Belly half of an indoor drone's fuselage; 20,000 a year. Datum: belly's outer face; x across, y aft, z up (mm).

- Upper shell: seam at z 7.8, outline x ±19.7, y −39.7 to 36. Screws 1.7 x 6 enter its 3.4 posts from below at (±9.6, −35.2), (±9.6, 32.4), (±16, −6).
- Four arms pinned underneath: holes 4.9, counterbored 6.2 x 0.8, 7.8 deep, at (±23, ±36.5) and 8 further inboard, 20° off x. Pull 13 N a pin.
- Circuit board 36 x 57.8, underside z 5.8; side sockets at y ±24.5 and 3.7.
- 20 g module on 4.8 pins, lips 2.3 in, at (±16, −18) and (±16, 14).
- Camera 7 square, lens 6.4, at y −34.6.
- Switch at (−2.5, 26.8), z 3.9, travel 0.3, pressed from outside.
- Latch spring, 2.6 across, at y 33: up to 6 N. The latch over it, y 31.5 to 34.7, is pressed down by 3, onto the floor.
- Lamp seen through the belly at (−3, 22). Label 23 x 15 at y −22.5.
- A lower board sheds 0.7 W between y −10 and 17.

So many seats in one thin tray call for moulding, and ABS is tough and holds size. Walls are 1.1 mm with 1° of draft.

The four lugs keep the full 7.8 mm height that the pins need, and pockets between the holes keep them from being solid lumps. Bosses carry the screw heads 4.6 mm up, so a 6 mm screw reaches well into the posts. Ledges and the middle bosses support the board at 5.8.

Module holes are 4.9 mm with three crush ribs to 4.7, so pins sit without rattle. A stop 3.4 mm in keeps a long pin off the board.

The power button is a tongue of the belly itself, 7 mm long and 0.9 thick. Pressed 0.35 mm, it strains by 1.5 x 0.9 x 0.35 / 7² = 1 %, which ABS takes repeatedly.

A square pocket seats and clocks the camera. Three rows of seven slots let the heat out. Slides in the mould form the side ports.

The model, in CadQuery:

```python
"""Lower shell. Origin on the belly, under the middle of the rotors."""

import math
import cadquery as cq

PITCH = 8
HOLE_D, CBORE_D, CBORE_H = 4.9, 6.2, 0.8
BEAM_W, BEAM_H = 7.8, 7.8
RING_D, POCKET_W = 7.2, 5.6
POCKET_H = 3.2
SHORT_PIN_GRIP = 2.3
DRAFT, WALL_DRAFT = 0.6, 1
INSIDE_R = 0.5  # inside corners between the shell's walls
LUG_X = 23
LUG_Y = 36.5
SWEEP = 20
LUG_HOLES = [-PITCH, 0]
CORNERS = [(1, -1), (-1, -1), (-1, 1), (1, 1)]  # front left, front right, rear right, rear left
CRUSH_ANGLE = 60
HALF_W, FRONT_Y, REAR_Y, FRONT_R, REAR_R = 19.7, -39.7, 36, 11, 3.5
WALL = 1.1
GRID_Y = -2  # middle of the belly mount
MOUNT_SQUARE = 4 * PITCH  # belly mount for the 40 x 40 modules, which hang on the short ends of four three-quarter pins, or on studs
MOUNTS = [(sx * MOUNT_SQUARE / 2, GRID_Y + sy * MOUNT_SQUARE / 2) for sx, sy in CORNERS]
MOUNT_GRIP_D, MOUNT_DEPTH, MOUNT_STOP, LEAD_IN_CHAMFER = 4.7, 3.4, (1.5, 3, 1.5), 0.3  # crush ribs, and a stop that keeps a long pin off the board
VENT_W, VENT_L, VENT_PITCH, VENT_COUNT, VENT_ROWS = 1, 8, 3, 7, (-8.5, 3, 14.5)
LABEL_W, LABEL_L, LABEL_Y, LABEL_DEPTH = 23, 15, -22.5, 0.15
BUTTON_X, BUTTON_Y, BUTTON_D, BUTTON_NECK = -2.5, 26.8, 3.8, 2
BUTTON_L, BUTTON_T, BUTTON_SLIT = 7, 0.9, 1  # the thinnest wall that fills needs this length to spring back
BUTTON_POST_D = 1.8
SWITCH_H = 1.9
LAMP_AT, LAMP_HOLE_D = (-3, 22), 1.8
FLOW_Y, FLOW_LENS_D = -34.6, 6.4
FLOW_COLLAR_H = 2.2
FLOW_BODY = 7
FLOW_POCKET_H = 4
END_SCREWS = [(side * 9.6, y) for y in (-35.2, 32.4) for side in (1, -1)]
MID_SCREWS = [(side * 16, GRID_Y - PITCH / 2) for side in (1, -1)]
SCREW_WELL_D, SCREW_SEAT, SCREW_CLEAR_D, BOSS_D, END_BOSS_H = 3.5, 4.6, 1.9, 5.5, 7
POST_D = 3.4
CORNER_WEB = 4.6
MOTOR_PORT_Y, SIDE_PORT_Y = 24.5, 3.7
RIB, SLOT_PLAY = 1.1, 0.1
BOARD_SEAT = 5.8
LEDGE_YS, LEDGE_X = (-11.7, 19), 16.6
WAFER_PITCH = 1.25
WAFER_H = 3.4
WAFER_END = 3
USB_W = 7.5
USB_H = 2.5
LATCH_W = 10.4
LATCH_BODY_YS = (31.5, 34.7)
LATCH_PLAY = 0.15
SPRING_Y = 33
SPRING_PIN_D = 1.6
SPRING_PIN_H = 1.6


def tan(angle):
    return math.tan(math.radians(angle))


def placed(tool, places):
    """Copies of a shape in these frames."""
    return cq.Workplane(obj=cq.Compound.makeCompound([tool.moved(place) for place in places]))


def points_at(points, z=0):
    return [cq.Location((x, y, z)) for x, y in points]


def both_sides(xs, ys, top):
    """A drafted rib on each side, from the floor to this height."""
    return (
        cq.Workplane("XY", origin=(0, 0, WALL))
        .pushPoints([(side * (xs[0] + xs[1]) / 2, (ys[0] + ys[1]) / 2) for side in (1, -1)])
        .rect(xs[1] - xs[0], ys[1] - ys[0])
        .extrude(top - WALL, taper=DRAFT)
    )


def drafted(outline, depth, draft):
    """The solids that hang from an outline at a beam's height and narrow on the way down."""
    solids = []
    for face in outline:
        top = face.outerWire().moved(cq.Location((0, 0, BEAM_H)))
        floor = top.offset2D(-depth * tan(draft), "intersection")[0].moved(cq.Location((0, 0, -depth)))
        solids.append(cq.Solid.makeLoft([top, floor], True))
    return cq.Workplane("XY").newObject(solids)


def arm_place(corner, s=0):
    """The frame of an arm: x outward along it."""
    sx, sy = corner
    heading = sy * SWEEP if sx > 0 else 180 - sy * SWEEP
    return cq.Location((sx * LUG_X, sy * LUG_Y, 0), (0, 0, 1), heading) * cq.Location((s, 0, 0))


def pin_hole():
    """The room of a pin hole with its two counterbores, from z = 0 to a beam's height."""
    mouth = HOLE_D / 2 + (BEAM_H / 2 - CBORE_H) * tan(DRAFT)
    return (
        cq.Workplane("XZ")
        .polyline([(0, 0), (CBORE_D / 2, 0), (CBORE_D / 2 - 0.03, CBORE_H), (mouth, CBORE_H), (HOLE_D / 2, BEAM_H / 2), (mouth, BEAM_H - CBORE_H),
                   (CBORE_D / 2 - 0.03, BEAM_H - CBORE_H), (CBORE_D / 2, BEAM_H), (0, BEAM_H)])
        .close()
        .revolve(360, (0, 0, 0), (0, 1, 0))
        .val()
    )


def beam_pockets():
    """The two pockets that core out a beam between two holes."""
    waist = (
        cq.Sketch()
        .push([(PITCH / 2, 0)])
        .rect(PITCH, POCKET_W)
        .push([(0, 0), (PITCH, 0)])
        .circle(RING_D / 2, mode="s")
        .reset()
    )
    pocket = cq.Workplane("XY").placeSketch(waist).extrude(POCKET_H, taper=DRAFT)
    return pocket.mirror("XY", (0, 0, BEAM_H / 2), union=True).val()


def hull_outline(inset):
    return (
        cq.Sketch()
        .push([(0, (FRONT_Y + REAR_Y) / 2)])
        .rect(2 * (HALF_W - inset), REAR_Y - FRONT_Y - 2 * inset)
        .reset()
        .vertices(">Y")
        .fillet(REAR_R - inset)
        .reset()
        .vertices("<Y")
        .fillet(FRONT_R - inset)
        .reset()
    )


LUG_PLACES = [arm_place(corner, sum(LUG_HOLES) / 2) for corner in CORNERS]


def lower_room():
    outline = hull_outline(WALL).push(LUG_PLACES).slot(PITCH, BEAM_W, mode="s").reset()
    return (
        drafted(outline, BEAM_H - WALL, WALL_DRAFT)
        .edges()
        .filter(lambda e: e.Center().z < BEAM_H - 1)
        .fillet(INSIDE_R)
    )


def wafer_width(ways):
    return (ways - 1) * WAFER_PITCH + WAFER_END


PORTS = [(sx, sy * MOTOR_PORT_Y, wafer_width(2), WAFER_H) for sx, sy in CORNERS] + [(1, SIDE_PORT_Y, wafer_width(4), WAFER_H), (-1, SIDE_PORT_Y, USB_W, USB_H)]


def port_window(side, y, width, height):
    return (
        cq.Workplane("YZ", origin=(side * (HALF_W - WALL - 0.3), y, BOARD_SEAT - height / 2))
        .rect(width + 0.8, height + 0.5)
        .extrude(side * 2 * WALL)
        .edges("|X")
        .fillet(0.4)
    )


MOUNT_PLACES = [cq.Location((x, y, 0), (0, 0, 1), 0 if x > 0 else 180) for x, y in MOUNTS]  # x points to the side wall


def mount_hole():
    """A module hole: a lead-in, and three crush ribs that grip a pin or a stud."""
    tip, depth = MOUNT_GRIP_D / 2, 0.3
    half = depth * tan(CRUSH_ANGLE / 2)
    section = (
        cq.Sketch()
        .circle(HOLE_D / 2)
        .push([cq.Location((0, 0, 0), (0, 0, 1), angle) for angle in (60, 180, 300)])
        .polygon([(tip, 0), (tip + depth, -half), (tip + depth, half), (tip, 0)], mode="s")
        .reset()
    )
    return (
        cq.Workplane("XY")
        .placeSketch(section)
        .extrude(MOUNT_DEPTH)
        .union(cq.Solid.makeCone(HOLE_D / 2 + LEAD_IN_CHAMFER / 2, MOUNT_GRIP_D / 2 - 0.05, LEAD_IN_CHAMFER))
        .val()
    )


def tongue(grow, height):
    outline = (
        cq.Sketch()
        .push([(BUTTON_X, BUTTON_Y)])
        .circle(BUTTON_D / 2 + grow)
        .push([(BUTTON_X + BUTTON_L / 2, BUTTON_Y)])
        .rect(BUTTON_L, BUTTON_NECK + 2 * grow)
        .reset()
        .clean()
    )
    return cq.Workplane("XY").placeSketch(outline).extrude(height)


inner = HALF_W - WALL / 2
shell = drafted(hull_outline(0), BEAM_H, WALL_DRAFT).faces("<Z").edges().fillet(0.5)
shell = shell.union(drafted(cq.Sketch().push(LUG_PLACES).slot(PITCH, BEAM_W).reset(), BEAM_H, DRAFT))
shell = shell.cut(lower_room())

for points, height in ((END_SCREWS, END_BOSS_H), (MID_SCREWS, BOARD_SEAT)):  # screw bosses
    boss = cq.Solid.makeCone(BOSS_D / 2 + (height - WALL) * tan(DRAFT), BOSS_D / 2, height - WALL)
    shell = shell.union(placed(boss, points_at(points, WALL)))

# webs that join the end bosses fully to wall and lug, and the latch's guides
x, y = END_SCREWS[0]
front_webs = (
    hull_outline(WALL / 2)
    .push([(side * (x + (CORNER_WEB - 2.4) / 2), (FRONT_Y + y) / 2) for side in (1, -1)])
    .rect(CORNER_WEB + 2.4, y - FRONT_Y, mode="i")
    .reset()
)
shell = (
    shell
    .union(cq.Workplane("XY", origin=(0, 0, WALL)).placeSketch(front_webs).extrude(END_BOSS_H - WALL, taper=DRAFT))
    .union(both_sides((x, x + CORNER_WEB), (END_SCREWS[-1][1], REAR_Y - WALL / 2), END_BOSS_H))
    .union(both_sides((LATCH_W / 2 - 1.4, x - 1), (LATCH_BODY_YS[0] - LATCH_PLAY - RIB, LATCH_BODY_YS[0] - LATCH_PLAY + 0.05), END_BOSS_H))
)

for y in LEDGE_YS:  # ledges for the flight board
    shell = shell.union(both_sides((LEDGE_X, inner), (y - RIB / 2 - 0.05, y + RIB / 2 + 0.05), BOARD_SEAT))

# a pin's lips open over these collars
shell = shell.union(placed(cq.Solid.makeCylinder(HOLE_D / 2 + 0.9, SHORT_PIN_GRIP - WALL), points_at(MOUNTS, WALL)))

reach, width, thick = MOUNT_STOP
for y in (GRID_Y - MOUNT_SQUARE / 2, GRID_Y + MOUNT_SQUARE / 2):  # depth stops over the module holes
    shell = shell.union(both_sides((MOUNT_SQUARE / 2 + HOLE_D / 2 - reach, inner), (y - width / 2, y + width / 2), MOUNT_DEPTH + thick))

pocket = FLOW_BODY + 2 * SLOT_PLAY  # square pocket that seats and clocks the flow camera
front, rear = FRONT_Y + WALL / 2, FLOW_Y + pocket / 2 + RIB
shell = shell.union(
    cq.Workplane("XY", origin=(0, (front + rear) / 2, WALL))
    .rect(pocket + 2 * RIB, rear - front)
    .extrude(FLOW_POCKET_H - WALL, taper=DRAFT)
)
flow_top = cq.Workplane("XY", origin=(0, FLOW_Y, FLOW_POCKET_H))
shell = shell.cut(flow_top.rect(pocket, pocket).extrude(FLOW_COLLAR_H - FLOW_POCKET_H))
lead_in = 2 * LEAD_IN_CHAMFER
shell = shell.cut(
    cq.Workplane("XY", origin=(0, FLOW_Y, FLOW_POCKET_H))
    .rect(pocket + lead_in, pocket + lead_in)
    .extrude(-lead_in, taper=30)
)

spring_pin = cq.Solid.makeCone(SPRING_PIN_D / 2, SPRING_PIN_D / 2 - 0.2, SPRING_PIN_H)
shell = shell.union(placed(spring_pin, points_at([(0, SPRING_Y)], WALL)))

shell = shell.cut(placed(pin_hole(), [arm_place(corner, s) for corner in CORNERS for s in LUG_HOLES]))
shell = shell.cut(placed(beam_pockets(), [arm_place(corner, LUG_HOLES[0]) for corner in CORNERS]))

screw_well = cq.Solid.makeCone(SCREW_WELL_D / 2 + SCREW_SEAT * tan(DRAFT), SCREW_WELL_D / 2, SCREW_SEAT)
shell = shell.cut(placed(screw_well, points_at(END_SCREWS + MID_SCREWS)))
shell = shell.cut(placed(cq.Solid.makeCylinder(SCREW_CLEAR_D / 2, BEAM_H), points_at(END_SCREWS + MID_SCREWS)))

# sockets that pilot the upper shell's posts
socket = cq.Solid.makeCone(POST_D / 2 + SLOT_PLAY, POST_D / 2 + 0.15, END_BOSS_H - BOARD_SEAT)
shell = shell.cut(placed(socket, points_at(END_SCREWS, BOARD_SEAT)))

shell = shell.cut(placed(mount_hole(), MOUNT_PLACES))

shell = shell.cut(
    cq.Workplane("XY")
    .pushPoints([(0, FLOW_Y)])
    .circle(FLOW_LENS_D / 2 + SLOT_PLAY)
    .pushPoints([LAMP_AT])
    .circle(LAMP_HOLE_D / 2)
    .pushPoints([((i - (VENT_COUNT - 1) / 2) * VENT_PITCH, y) for y in VENT_ROWS for i in range(VENT_COUNT)])
    .slot2D(VENT_L, VENT_W, 90)
    .extrude(FLOW_COLLAR_H)
)
shell = shell.cut(cq.Workplane("XY", origin=(0, LABEL_Y, 0)).rect(LABEL_W, LABEL_L).extrude(LABEL_DEPTH))

# power button: a tongue with a post
shell = shell.cut(tongue(BUTTON_SLIT, WALL)).union(tongue(0, BUTTON_T))
button_post = cq.Solid.makeCone(BUTTON_POST_D / 2, BUTTON_POST_D / 2 - 0.2, BOARD_SEAT - SWITCH_H - BUTTON_T - 0.05)
shell = shell.union(placed(button_post, points_at([(BUTTON_X, BUTTON_Y)], BUTTON_T)))

for port in PORTS:
    shell = shell.cut(port_window(*port))

result = shell
```
